Between a pallet truck's forks and its battery box stands an upright wall, which closes the box and holds the forks' heels. Heights are from the floor with the forks down. Two fork channels pass at x ±185, each 170 mm wide, with tops at 85 and outer bends of 15 mm radius. The box's sides have their inner faces at x ±352. Lid hinges need M6 threads at x ±182 and ±218, z 715, and the lid's skirt comes down to 735. On the centreline a flap's M6 screw sits at z 250 and an M12 x 1 switch at z 145. Each fork brings about 1.5 kN m, shared with plates welded in front. Keep 20 mm off the floor. Yearly need: 200.

I cut the wall from one flat 6 mm sheet, 704 mm wide, and weld it to the box's sides. It reaches from z 27 to z 731, so it clears the floor and ends 4 mm short of the lid's skirt.

The forks enter through two notches open at the bottom. Their upper corners have the channels' own 15 mm radius, so the weld can follow the fork's top and flanks without a gap to fill. Between and outside the forks the wall runs on down, which keeps it deep where the heel's moment comes in. I estimate 125 MPa there at full load, to be confirmed by test; that suits plain S235.

Six millimetres also gives the M6 threads one full diameter, and the switch's fine thread six turns, so hinges, flap screw and switch need no welded nuts.

The model, in OpenSCAD:

```openscad
// Heel wall.

$fn = 96;

BOX_X = 358;
BOX_T = 6;
BOX_INNER = BOX_X - BOX_T;
LID_HINGE_X = 200;
LID_HINGE_Z = 733;
FORK_X = 185;
FORK_W = 170;
FORK_TOP = 85;
FORK_DEPTH = 58;
FORK_T = 5;
FORK_R = 10;
FLAP_SPRING_Z = 250;
FLAP_SENSOR_Z = 145;
HINGE_HOLES = [[-18, 18], [18, 18]];

module discs(spots, d) {
    for (spot = spots)
        translate(spot) circle(d = d);
}

module panel(u0, u1, v0, v1) {
    translate([u0, v0]) square([u1 - u0, v1 - v0]);
}

// The holes under the upper (1) or lower (-1) leaves of the hinges at +x and -x.
function hinge_holes(x, z, leaf) =
    [for (side = [1, -1], hole = HINGE_HOLES) [side * x + hole[0], z + leaf * hole[1]]];

// A fork opening, rounded at its top corners.
module fork_opening() {
    r = FORK_R + FORK_T;
    hull() {
        panel(-FORK_W / 2, FORK_W / 2, 0, FORK_TOP - r);
        for (side = [1, -1])
            translate([side * (FORK_W / 2 - r), FORK_TOP - r]) circle(r);
    }
}

module heel_wall() {
    rotate([90, 0, 0])
        linear_extrude(BOX_T)
            difference() {
                panel(-BOX_INNER, BOX_INNER, FORK_TOP - FORK_DEPTH, LID_HINGE_Z - 2);
                for (x = [FORK_X, -FORK_X])
                    translate([x, 0]) fork_opening();
                discs(hinge_holes(LID_HINGE_X, LID_HINGE_Z, -1), 6);
                discs([[0, FLAP_SPRING_Z]], 6);
                discs([[0, FLAP_SENSOR_Z]], 12);
            }
}

heel_wall();
```
